The main circuit board of an 18 V garden robot stands upright across a deep tub, where no screwdriver reaches its face. Design what holds it. The board is 156 x 60 x 1.6 mm, with 3.2 mm holes at 73 mm to each side and 25 mm above and below its middle, and soldered pins on its back. With the centre of the holder's back face as datum, the tub has a vertical guide at each side: a slot that starts at the back face, ends 87.1 mm out, is 2.9 mm deep, 3.1 mm wide at its floor 30 mm down, and open 6 mm up. The lid's stops end 34 mm above the centre, 60 mm to each side. Gearmotors leave 17 mm of depth. The board carries up to 10 A from a lithium pack, and the machine jolts over lawns. Quantity: 30,000 a year.

Since screws can't be driven inside the tub, the board is screwed to a tray on the bench, and the tray slides down into the guides. Next to a lithium pack's current the plastic should put itself out, so it is moulded in flame-retardant ABS, which also insulates the board's back.

The tray is 164 x 68 mm and 12 mm deep, with a 2 mm back and a low wall round the board. Its top edge lies 34 mm up, where the lid's stops hold it down. A tongue on each side, 3 mm thick and 60 mm long, stands on the slot's floor with 0.1 mm of play there. The slots hold its lower 36 mm, which keeps the tray upright.

Four bosses, 8.5 mm high, take 2.9 mm tapping screws and hold the board 6.5 mm clear of the back, which leaves room for the soldered pins. The wall ends 1.9 mm above the board's face, so its edges are covered when the tray is handled.

The part in CadQuery (millimetres):

```python
"""Board tray. Carries the main board; z points aft. Its two tongues slide down the tub's guides."""

import cadquery as cq

THIN_FILLET = 1
MAIN_TRAY = (164, 68)
TRAY_BOSS = 8.5
TRAY_TONGUE = 3
TONGUE_LENGTH = 60
MAIN_HOLES = (73, 25)
SMALL_PILOT = 2.3
SMALL_BOSS = 6.4


def rounded(width, length, r):
    return cq.Sketch().rect(width, length).vertices().fillet(r)


holes = [(a * MAIN_HOLES[0], b * MAIN_HOLES[1]) for a in (1, -1) for b in (1, -1)]

tray = cq.Workplane("XY").placeSketch(rounded(*MAIN_TRAY, 3)).extrude(12, taper=0.6)
tongues = cq.Workplane("XY").rect(MAIN_TRAY[0] + 10, TONGUE_LENGTH).extrude(TRAY_TONGUE, taper=0.6)

# The pocket leaves the four bosses standing on its floor
bosses = (
    cq.Workplane("XY", origin=(0, 0, TRAY_BOSS))
    .pushPoints(holes)
    .circle(SMALL_BOSS / 2)
    .extrude(-TRAY_BOSS, taper=-1)
)
pocket = (
    cq.Workplane("XY", origin=(0, 0, 12))
    .placeSketch(rounded(MAIN_TRAY[0] - 2 * 2.1, MAIN_TRAY[1] - 2 * 2.1, 3 - 2.1))
    .extrude(-10, taper=1)
    .cut(bosses)
)
tray = tray.union(tongues).cut(pocket)

# Round the pocket floor, the feet of the bosses and the roots of the tongues
roots = tray.edges(
    cq.selectors.BoxSelector((-83, -1, TRAY_TONGUE - 0.1), (83, 1, TRAY_TONGUE + 0.1))
)
tray = (
    tray.faces(cq.selectors.NearestToPointSelector((0, 0, 2)))
    .edges()
    .add(roots)
    .fillet(THIN_FILLET)
)

pilots = cq.Workplane("XY").pushPoints(holes).circle(SMALL_PILOT / 2).extrude(TRAY_BOSS)
result = tray.cut(pilots)
```
